The lower end of a sliding steering shaft needs a fork for its universal joint. Taking the joint's centre as datum, the cross's 10 mm journals end at 17 mm and run in pressed-in needle cups, 15.05 mm across, that reach from 9.3 to 18.3 mm; the cross enters before the cups. The shaft has a 54-tooth serration of module 0.4, 22.4 mm over the tips and 20.6 at the roots, from 32 to 23.3 mm, with one tooth on the cups' axis. Beyond it a hollow 15.5 mm neck can be spread to 19 mm, but must end 21 mm from the centre. The opposite fork's ears are 23 mm wide, reach 20 mm out and swing 35 degrees all round. The fork must pass a 42 mm opening, carry 231 N m (8.7 kN a cup) and stand road salt. Output is 200,000 a year.

This fork has to grip a serrated shaft for life and still hold its cups. It is forged in 42CrMo4, quenched and tempered to 30 HRC before any cutting. No heat treatment follows, so the seats and the serration keep their sizes. It is zinc coated against salt.

- The ears reach 20 mm from the centre and pass the opening. They are 24 mm apart, with 15 mm seats that hold the cups 0.05 mm tight, plus two stakes a cup.
- A slot in the ears' tips lets the cross tilt in, away from the loaded sides.
- The serration is 0.02 mm tight on each flank and 5.7 mm long. At 231 N m its teeth see roughly 80 MPa.
- Behind it a groove, 27 mm across and 3 mm wide, gives the broach its run-out and room for chips.
- The 2.3 mm floor seats the serration's end. Its 16 mm hole is countersunk to 19, so the neck can be flared flush.

The part in CadQuery (millimetres):

```python
"""Shaft yoke."""

from math import acos, cos, degrees, pi, radians, sin, tan
import cadquery as cq

PHASE = 40  # roll of the rack's joint against the column's: six teeth of the shaft's serration
FORK_R, TIP_R, EAR_W, EAR_BORE, GAP = 20, 19.5, 23, 15, 24  # the ears end in full half rounds
EAR_FLAT, EAR_BEVEL = 19, 30  # the ears' inner edges are bevelled, so that the two yokes pass each other in a bend
EAR_ROOT, ROOT_R, CROTCH, CROTCH_R, EDGE_R = 17.5, 3, 21, 2, 1.5
LEAD_W, LEAD_SPAN, LEAD_R = 11, 31, 2  # slot in the ears' tips that lets the cross be tilted in, clear of the seats' loaded sides
STAKE_W, STAKE_REACH, STAKE_H = 7, 0.7, 0.5  # two stakes a cup, on the ear's crown
CLAMP_L = 42
SHAFT_YOKE_L, COLLAR_R = 32, 12.3
STUB_TEETH, STUB_MODULE, STUB_GRIP = 54, 0.4, 0.02  # the shaft's serration, tight on each flank
STUB_RELIEF, STUB_SINK = 0.05, 21.5  # room at the tips of the yoke's serration, and its lead-in
WEB_T, CHIP_W, CHIP_D = 2.3, 3, 27  # the socket's floor, and the room for the broach's chips
RIVET_HOLE = 16
RIVET_HEAD = 19
CUP_TOP = 18.3
PRESSURE = 25
STUB_ROOT, STUB_TIP = STUB_MODULE * (STUB_TEETH / 2 - 1.25), STUB_MODULE * (STUB_TEETH / 2 + 1)


def polar(r, angle):
    return r * cos(radians(angle)), r * sin(radians(angle))


def toothed(count, flank, turn=0):
    """Outline of equal teeth round the origin, from one flank's (radial, half width) corners."""
    tooth = [(u, -w) for u, w in flank] + flank[::-1]
    turns = [radians(turn + 360 * k / count) for k in range(count)]
    return [(u * cos(a) - w * sin(a), u * sin(a) + w * cos(a)) for a in turns for u, w in tooth]


def involute(r, pitch_r, width):
    """The point at radius r on the flank of a tooth that has this width on its pitch circle."""
    angle = radians(PRESSURE)
    roll = acos(pitch_r * cos(angle) / r)
    return polar(r, degrees(width / 2 / pitch_r + tan(angle) - angle - tan(roll) + roll))


def stub(grip=0, relief=0, turn=0):
    """The serration of the shaft's end; the yoke's is thinner by the grip, and relieved at tips and roots."""
    width = STUB_MODULE * pi / 2 - 2 * grip / cos(radians(PRESSURE))
    return toothed(STUB_TEETH, [involute(r + relief, STUB_MODULE * STUB_TEETH / 2, width) for r in (STUB_ROOT, STUB_TIP)], turn)


def turned(profile, rounds=()):
    """An (x, radius) profile revolved about x; rounds are (corner's number, radius)."""
    section = cq.Sketch().polygon([*profile, profile[0]])
    for corner, radius in rounds:
        nearest = cq.selectors.NearestToPointSelector((*profile[corner], 0))
        section = section.reset().vertices(nearest).fillet(radius)
    return cq.Workplane("XY").placeSketch(section.reset()).revolve(360, (0, 0, 0), (1, 0, 0))


def countersink(x, d, way):
    """A 90 degree cone with its mouth at x and its tip that way along x."""
    return turned([(x, 0), (x, d / 2), (x + way * d / 2, 0)])


def prism(outline, start, end):
    """A (y, z) outline drawn out along x."""
    return cq.Workplane("YZ").workplane(offset=start).polyline(outline).close().extrude(end - start)


def fork(hub, rounds, ramp_end):
    """Both ears as one block with a round back, running into the hub's profile."""
    nose, end, wide = EAR_W / 2, hub[-1][0], FORK_R + 1
    plan = (
        cq.Workplane("XY")
        .workplane(offset=-wide)
        .moveTo(0, nose)
        .threePointArc((-nose, 0), (0, -nose))
        .lineTo(EAR_ROOT, -nose)
        .lineTo(ramp_end, -wide)
        .lineTo(CLAMP_L, -wide)
        .lineTo(CLAMP_L, wide)
        .lineTo(ramp_end, wide)
        .lineTo(EAR_ROOT, nose)
        .close()
        .extrude(2 * wide)
        .edges("|Z")
        .filter(lambda e: abs(e.Center().x - EAR_ROOT) < 0.1)
        .fillet(ROOT_R)
    )
    # the rim where the plan's walls meet the turned surface is rounded
    return (
        turned([*hub, (end, 0), (-2 * nose, 0), (-2 * nose, 2 * TIP_R - FORK_R), (0, FORK_R)], [*rounds, (-1, 60)])
        .intersect(plan)
        .edges("not(|Z or %CIRCLE)")
        .filter(lambda e: e.Center().x < ramp_end)
        .fillet(EDGE_R)
    )


def gap():
    """The room between the ears."""
    edge = (FORK_R + 3, GAP / 2 + (FORK_R + 3 - EAR_FLAT / 2) * tan(radians(EAR_BEVEL)))
    ear = [edge, (EAR_FLAT / 2, GAP / 2), (-EAR_FLAT / 2, GAP / 2), (-edge[0], edge[1])]
    return prism(ear + [(-y, -z) for y, z in ear], -EAR_W, CROTCH).faces(">X").edges().fillet(CROTCH_R)


def stakes(height):
    """The stakes' outlines on both cups, drawn outwards from the cups' tops."""
    return (
        cq.Workplane("XY")
        .workplane(offset=CUP_TOP)
        .circle(EAR_BORE / 2 + STAKE_REACH)
        .circle(EAR_BORE / 2 - STAKE_REACH)
        .extrude(height)
        .intersect(cq.Workplane("XY").box(EAR_W, STAKE_W, 4 * FORK_R))
        .mirror("XY", union=True)
    )


def machine_ears(body):
    """Cuts the gap and the cups' seats into a forged yoke, and stakes the seats' mouths."""
    lead = cq.Workplane("YZ").rect(LEAD_W, LEAD_SPAN).extrude(-EAR_W).edges("|X").fillet(LEAD_R)
    bore = cq.Workplane("XY").workplane(offset=-2 * FORK_R).circle(EAR_BORE / 2).extrude(4 * FORK_R)
    return body.cut(gap()).cut(lead).cut(bore).cut(stakes(FORK_R)).union(stakes(STAKE_H))


def shaft_yoke_forging():
    hub = [(CROTCH + 3, FORK_R), (SHAFT_YOKE_L - 3, COLLAR_R + 2), (SHAFT_YOKE_L - 2.5, COLLAR_R + 0.4), (SHAFT_YOKE_L, COLLAR_R)]
    return fork(hub, [(0, 8), (1, 2)], CROTCH + 1.5)


def yoke_serration():
    return stub(STUB_GRIP, STUB_RELIEF, 90 - PHASE)


floor = CROTCH + WEB_T
socket = turned([(CROTCH, 0), (CROTCH, RIVET_HOLE / 2), (floor, RIVET_HOLE / 2), (floor, CHIP_D / 2), (floor + CHIP_W, CHIP_D / 2),
                 (floor + CHIP_W, 0)])

result = (
    machine_ears(shaft_yoke_forging())
    .cut(socket)
    .cut(prism(yoke_serration(), floor + CHIP_W, SHAFT_YOKE_L))
    .cut(countersink(CROTCH, RIVET_HEAD, 1))
    .cut(countersink(SHAFT_YOKE_L, STUB_SINK, -1))
)
```
